Job: the part of a hand brace that the palm or chest leans on, with up to 400 N, for minutes at a time. It should be warm and smooth to touch and between 60 and 80 mm across.

It rests in a metal saucer. Measure from the saucer's flat upper face, which is 48 mm across; outside that the saucer curves up with a 12 mm radius and ends at 66 mm diameter. In the middle a 20 mm spigot stands 11 mm high. Inside it the end of a shaft, with a retaining clip 16 mm across, reaches 14.8 mm, and that shaft turns relative to your part. Three 3 mm wood screws come up through the saucer on a 39 mm circle and reach 18.5 mm above the face. Sweat and damp are normal. Quantity: 5,000 a year.

Beech is warm in the hand, turns cleanly and holds screws, so the pad is turned from it with the grain along the axis and finished in black lacquer.

The underside repeats the saucer's shape: flat to 48 mm, then a 12 mm radius that carries on round the rim to 72 mm diameter. That puts 3 mm of wood beyond the metal edge. The top is a shallow dome of 150 mm radius, which spreads the push over the palm and makes the pad 26 mm thick.

A 20.2 mm bore slips over the spigot. It is 19 mm deep, so the turning shaft end clears its floor by about 4 mm, and 7 mm of wood remains above. Three 2.1 mm pilot holes, 20 mm deep, keep the screws from splitting the wood and stop nearly 5 mm below the dome.

CAD program (CadQuery, mm):

```python
"""Pad."""

from math import asin, cos, sin
import cadquery as cq

LOOSE = 0.2
PAD_D, PAD_RIM_R, PAD_DOME_R = 72, 12, 150
SPIGOT_D = 20
PAD_BORE_L = 19
SCREW_L = 20
SCREW_PCD = 39
SCREW_PILOT = 2.1
SCREW_ANGLES = (0, 120, 240)

flat = PAD_D / 2 - PAD_RIM_R
crown = asin(flat / (PAD_DOME_R - PAD_RIM_R))
dome_x = PAD_RIM_R - (PAD_DOME_R - PAD_RIM_R) * cos(crown)


def dome(angle):
    """A point of the dome's profile, by its angle from the X axis."""
    return (dome_x + PAD_DOME_R * cos(angle), PAD_DOME_R * sin(angle))


pad = (
    cq.Workplane("XY")
    .lineTo(0, flat)
    .threePointArc((PAD_RIM_R, PAD_D / 2), dome(crown))
    .threePointArc(dome(crown / 2), dome(0))
    .close()
    .revolve(360, (0, 0, 0), (1, 0, 0))
)
spigot_bore = cq.Workplane("YZ").circle((SPIGOT_D + LOOSE) / 2).extrude(PAD_BORE_L)
screw_holes = (
    cq.Workplane("YZ")
    .polarArray(SCREW_PCD / 2, 0, 360, len(SCREW_ANGLES))
    .circle(SCREW_PILOT / 2)
    .extrude(SCREW_L)
)

result = pad.cut(spigot_bore).cut(screw_holes)
```
